All the robot's cables rise through the middle of its base reducer, so the pulley that drives this reducer must be hollow too. Datum: the lower end of the reducer's hollow shaft, measured away from the reducer.

The shaft's end is Ø54 outside and Ø36 inside, with six M4 threads on a 45 mm circle. A cable sleeve of Ø34.5 passes right through and turns separately. The belt is a round-tooth type with 5 mm pitch, 12 mm wide, its middle at 11 mm; the ratio needs 42 teeth. It has to slip on from the free end while slack.

Belt pull peaks at about 160 N, at up to 4,400 rpm. The place is dry and closed. One per robot, 600 robots a year.

A bought pulley with a 36 mm clear bore and this bolt circle is unlikely, so it is made. 6061 keeps the fast-turning mass low, and 160 N of belt pull is light work for it.

The body is turned in one piece. A 2 mm deep recess fits over the shaft's Ø54 end and centres it. The Ø36 bore continues the shaft's and leaves 0.75 mm round the sleeve. On the reducer side a Ø76 flange keeps the belt from wandering inward. The other end is open, so the slack belt slides on.

The toothed rim is 15 mm long for the 12 mm belt, and its 42 grooves are milled afterwards together with the screw holes. The rim starts at 4 mm and the belt's inner edge runs at 5 mm (11 − 6 mm), so the belt clears the flange by 1 mm. A 14 mm rim would start just at that edge: the belt would have no side play and rub on the flange. Six M4 screws run the full length inside the teeth. They hold 6 × 4 kN × 0.15 × 22.5 mm = 81 N m, while the belt gives about 5.

CAD program (FreeCAD, mm):

```python
"""J1 hollow pulley."""

import math
import FreeCAD as App
import Part
from FreeCAD import Vector

LEAD = 0.5  # lead-in chamfer
CLEAR = {3: 3.4, 4: 4.5, 5: 5.5, 6: 6.6, 8: 9, 12: 13.5}

# J1_UNIT
BORE = 36
HEAD = 54
HEAD_PCD = 45
HEAD_SCREW = 4

# BIG_BELT
BELT_PITCH = 5
BELT_WIDTH = 12
DRIVEN = 42
TOOTH = {3: (0.38, 0.8, 1.3, 2), 5: (0.57, 1.1, 2.2, 3)}  # by pitch: pitch line to land and to back, groove depth and width

PILOT_LONG = 2
RIM_SPARE = 3  # the toothed rim is this much longer than its belt is wide: 1 at the flange, 2 at the open end
LONG = 19


def ring(pcd, count):
    """Spots on a bolt circle, evenly spaced."""
    angles = [k * math.tau / count for k in range(count)]
    return [(pcd / 2 * math.cos(a), pcd / 2 * math.sin(a)) for a in angles]


def turned(profile):
    """A profile of (radius, height) turned about z."""
    points = [Vector(r, 0, z) for r, z in profile]
    face = Part.Face(Part.makePolygon(points + points[:1]))
    return face.revolve(Vector(0, 0, 0), Vector(0, 0, 1), 360)


def grooves(root):
    """The round-bottomed grooves of a timing pulley."""
    land, _, deep, wide = TOOTH[BELT_PITCH]
    r = wide / 2
    inner = DRIVEN * BELT_PITCH / math.tau - land - deep + r  # centre of the round bottom
    outer = inner + 1.5 * wide
    a, b = Vector(inner, r, root), Vector(inner, -r, root)
    c, d = Vector(outer, -r, root), Vector(outer, r, root)
    outline = Part.Wire([
        Part.Arc(a, Vector(inner - r, 0, root), b).toShape(),
        Part.LineSegment(b, c).toShape(),
        Part.LineSegment(c, d).toShape(),
        Part.LineSegment(d, a).toShape(),
    ])
    groove = Part.Face(outline).extrude(Vector(0, 0, BELT_WIDTH + RIM_SPARE))
    return [groove.rotated(Vector(0, 0, 0), Vector(0, 0, 1), k * 360 / DRIVEN) for k in range(DRIVEN)]


def make_hollow_pulley():
    """From the end of the hollow shaft: the flange, the toothed rim, and the bore with its pilot."""
    tip = DRIVEN * BELT_PITCH / math.tau - TOOTH[BELT_PITCH][0]
    pilot, bore = HEAD / 2, BORE / 2
    rim, root = round(tip + BELT_PITCH), LONG - BELT_WIDTH - RIM_SPARE
    body = turned([
        (rim - LEAD, -PILOT_LONG), (rim, LEAD - PILOT_LONG), (rim, root),
        (tip, root), (tip, LONG - 0.3), (tip - 0.3, LONG),
        (bore, LONG), (bore, 0), (pilot, 0), (pilot, LEAD - PILOT_LONG), (pilot + LEAD, -PILOT_LONG),
    ])
    screws = [Part.makeCylinder(CLEAR[HEAD_SCREW] / 2, LONG + 1, Vector(x, y, -1)) for x, y in ring(HEAD_PCD, 6)]
    return body.cut(screws).cut(grooves(root)).removeSplitter()


result = make_hollow_pulley()
Part.show(result)
```
